A school construction kit includes a small robot car whose flat frame is screwed together from straight members. This is the common short member. Two of them, overlapped by three screws, span 127 mm between corner screws; others run singly.

- Seven M4 screw positions in one row, 12.7 mm apart, 76.2 mm from first to last.
- A second member may lie alongside in the next row, 12.7 mm away.
- Where an overlap makes a step, a bought washer, 12 mm across and 1 mm thick, levels it.
- Wall bump: a moment of 320 N mm that bends a single member out of its plane.
- Handled by children and rebuilt many times, in dry classrooms.
- 60,000 a year, at low cost.

At 60,000 a year a flat part with seven holes belongs in a press tool. It is pierced and blanked from half-hard cold-rolled coil with the yield of S355, tumbled to take off the burrs, and powder coated.

The washer sets the thickness: at 1 mm, one washer levels one overlap. The width is 12.5 mm, which leaves 0.2 mm to a neighbour in the next row before coating. The holes are 4.4 mm, so an M4 screw still passes after coating, and 4 mm of steel remains on each side.

The stress is highest at a hole, where the section is 8.1 x 1² / 6 = 1.35 mm³. The bump's 320 N mm gives 237 MPa there, below the yield of 355. The corners are rounded to 2 mm for the children's hands.

The part in CadQuery (millimetres):

```python
"""Strip."""

import cadquery as cq

PITCH = 12.7
STRIP_W = 12.5
STRIP_T = 1  # as thick as a large M4 washer, which packs the lapped strips level
STRIP_CORNER = 2
STRIP_HOLE = 4.4  # for M4 screws, with room for the powder coat
STRIP_HOLES = 7


strip = (
    cq.Workplane("XY")
    .box((STRIP_HOLES - 1) * PITCH + STRIP_W, STRIP_W, STRIP_T, centered=(True, True, False))
    .edges("|Z")
    .fillet(STRIP_CORNER)
    .faces(">Z")
    .workplane(origin=(0, 0, STRIP_T))
    .rarray(PITCH, 1, STRIP_HOLES, 1)
    .hole(STRIP_HOLE)
)

result = strip
```
